On a drone with removable wings, this part guides each wing's incidence pin and holds the plunger that locks it. Take the pin's axis at the end rib's inner face as datum: the 7.95 mm pin comes through the 4 mm rib and has a groove, 5 mm across at its floor, centred 20.6 mm further in. The bought plunger has an M6 body and a 4 mm tip that reaches 6.5 mm above its seat, and its knob hangs under the wing. A boom screw, M5, arrives 12 mm behind the pin, reaches 8.2 mm past the rib and can carry 590 N across its axis; the pin itself takes about 40 N. The skins lie 11 mm below the pin and 14 mm above it, falling to just over 9 mm above at 18 mm behind it. Make 80 a year, for left and right wings.

Three jobs sit within 25 mm of each other, so one solid block does them all: guide the pin, hold the plunger and give the boom screw a deep thread. It is sawn from 6061-T6 flat bar to 26.6 × 32 × 18 mm, then drilled, reamed, tapped and anodised.

The height follows from the plunger. Its seat must lie 6.5 + 2.5 = 9 mm below the pin's axis for the tip to reach the groove's floor, and the same height above makes the block symmetrical. The M6 thread runs right through, so the plunger goes in from either side and one block serves both wings.

The length leaves 3 mm of metal beyond the plunger. Ahead of it the pin bears over 17.6 mm. The M5 thread is 10 mm deep for the 8.2 mm of screw. One M4 screw, 9.5 mm ahead of the pin, and a bond hold the block to the rib.

CAD program (CadQuery, mm):

```python
"""Latch block. The incidence pin's H8 bush, screwed to the end rib at x = 0; the plunger that locks the wing goes in from either side."""

import cadquery as cq

BOOM_X = 565
END_RIB = (BOOM_X - 10.4, 4)
PIN = (160, 43)
PIN_D = 8
LOCK_X = BOOM_X - 31
BOOM_SCREWS, LATCH_SCREW = [(39, PIN[1]), (172, PIN[1])], (150.5, PIN[1])  # two M5 screws hold each boom to the end rib, with or without the outer wing

LATCH, LATCH_Y = (26.6, 32, 18), 2  # along the pin, fore and aft, high; its middle lies so far behind the pin
LATCH_PLUNGER, LATCH_THREAD = LOCK_X - END_RIB[0], (10, 12)  # depth of thread and of drilling for the boom's screw
LATCH_CLEAR, LATCH_TAPPED = LATCH_SCREW[0] - PIN[0], BOOM_SCREWS[1][0] - PIN[0]

block = cq.Workplane("XY").box(*LATCH).translate((-LATCH[0] / 2, LATCH_Y, 0))
for y, d, depth in ((0, PIN_D, None), (LATCH_CLEAR, 4.5, None), (LATCH_TAPPED, 5, LATCH_THREAD[0]), (LATCH_TAPPED, 4.2, LATCH_THREAD[1])):
    block = block.copyWorkplane(cq.Workplane("YZ")).pushPoints([(y, 0)]).hole(d, depth)

result = (
    block.copyWorkplane(cq.Workplane("XY", origin=(0, 0, LATCH[2] / 2)))
    .pushPoints([(LATCH_PLUNGER, 0)])
    .hole(6)
)
```
